- Job: close the top of a quadcopter's body and tie together the heads of its eight hinge brackets.
- Measured from the plate's centre, the brackets stand 12.6 mm either side of each 45° diagonal. Their M2.5 threads are 80 and 104 mm out along it, and their heads end at 108 mm.
- The brackets are 42 mm tall. Each arm loads its pair with 5.5 N·m upward in flight, and 8.8 N·m downward when a hand leans on it.
- The buyer fixes boards with M3 screws on a 74 mm circle, straps other gear on, and may add a damping plate for the flight controller.
- Leads must pass through near each corner.
- The plate must not conduct. Low mass matters.
- 500 a year, used outdoors.

An arm's moment reaches this plate as a push or pull in its own plane, at most 8.8 N·m / 0.042 m = 210 N per corner. A thin sheet takes that well, so 1.2 mm glass-epoxy is enough, and it insulates the boards. It is drilled and routed flat.

The square is 174 mm wide, with corners cut at 108 mm, flush with the bracket heads. That leaves 2.6 mm of sheet outside the outer screw holes.

All four sides can be opened up: each has a window of 72 x 11 mm and a strap slot of 62 x 3.5 mm. Two more pairs of slots lie nearer the centre. A 19 mm hole on each diagonal passes leads. Crossed slots 62.5 mm out on the diagonals take a damping plate of varying size, and eight 3.2 mm holes take the boards.

The part in CadQuery (millimetres):

```python
"""Top plate."""

import math

import cadquery as cq

ARM_ANGLES = (45, 135, 225, 315)
SIDES = (-1, 1)
M25_CLEAR = 2.7
M3_CLEAR = 3.2
PLATE_W = 174
PLATE_CORNER_R = 4
TOP_T = 1.2
TOP_CUT_R = 108
CABLE_HOLE_D, CABLE_HOLE_R = 19, 92
WIDE_SLOT, WIDE_SLOT_AT, WINDOW_R = (72, 11), 71, 1.5
STRAP_SLOT, STRAP_SLOT_AT = (62, 3.5), 57
SIDE_SLOT, SIDE_SLOT_X = (35, 4), 28
END_SLOT, END_SLOT_Y = (34, 3.5), 30.5
BOARD_HOLE_R = 37
CROSS_R, CROSS_BAR, CROSS_ARM, CROSS_ARM_OFF = 62.5, (20, 3), (11, 3), 10.5
PIVOT_R = 121
BRACKET_Y = 12.6
HEAD_SCREW_X = (-41, -17)


def turned(point, degrees):
    """A point of a sketch, turned about the origin."""
    x, y = point
    a = math.radians(degrees)
    return (x * math.cos(a) - y * math.sin(a), x * math.sin(a) + y * math.cos(a))


def bracket_holes(distances):
    """Where the screws of all eight brackets pass through the plate."""
    return [turned((PIVOT_R + x, s * BRACKET_Y), a) for a in ARM_ANGLES for s in SIDES for x in distances]


def centre_plate_blank(cut_r):
    """A square with cut corners, and holes for the buyer's boards."""
    corner_cut = (
        cq.Workplane("XY")
        .rect(2 * cut_r, 2 * cut_r)
        .extrude(TOP_T)
        .rotate((0, 0, 0), (0, 0, 1), ARM_ANGLES[0])
    )
    return (
        cq.Workplane("XY")
        .rect(PLATE_W, PLATE_W)
        .extrude(TOP_T)
        .intersect(corner_cut)
        .edges("|Z")
        .fillet(PLATE_CORNER_R)
        .polarArray(BOARD_HOLE_R, 0, 360, 8)
        .circle(M3_CLEAR / 2)
        .cutBlind(TOP_T)
    )


wide_slots = (
    cq.Workplane("XY")
    .polarArray(WIDE_SLOT_AT, 0, 360, 4)
    .rect(WIDE_SLOT[1], WIDE_SLOT[0])
    .extrude(TOP_T)
    .edges("|Z")
    .fillet(WINDOW_R)
)

plate = (
    centre_plate_blank(TOP_CUT_R)
    .polarArray(CABLE_HOLE_R, ARM_ANGLES[0], 360, 4)
    .circle(CABLE_HOLE_D / 2)
    .cutBlind(TOP_T)
    .cut(wide_slots)
    .polarArray(STRAP_SLOT_AT, 0, 360, 4)
    .slot2D(*STRAP_SLOT, 90)
    .cutBlind(TOP_T)
    .polarArray(SIDE_SLOT_X, 0, 360, 2)
    .slot2D(*SIDE_SLOT, 90)
    .cutBlind(TOP_T)
    .polarArray(END_SLOT_Y, 90, 360, 2)
    .slot2D(*END_SLOT, 90)
    .cutBlind(TOP_T)
)

# Crossed slots for a flight controller's damping plate
plate = (
    plate.polarArray(CROSS_R, ARM_ANGLES[0], 360, 4)
    .slot2D(*CROSS_BAR, 90)
    .cutBlind(TOP_T)
)
for side in SIDES:
    plate = (
        plate.polarArray(CROSS_R + side * CROSS_ARM_OFF, ARM_ANGLES[0], 360, 4)
        .slot2D(*CROSS_ARM)
        .cutBlind(TOP_T)
    )

plate = plate.pushPoints(bracket_holes(HEAD_SCREW_X)).circle(M25_CLEAR / 2).cutBlind(TOP_T)

result = plate
```
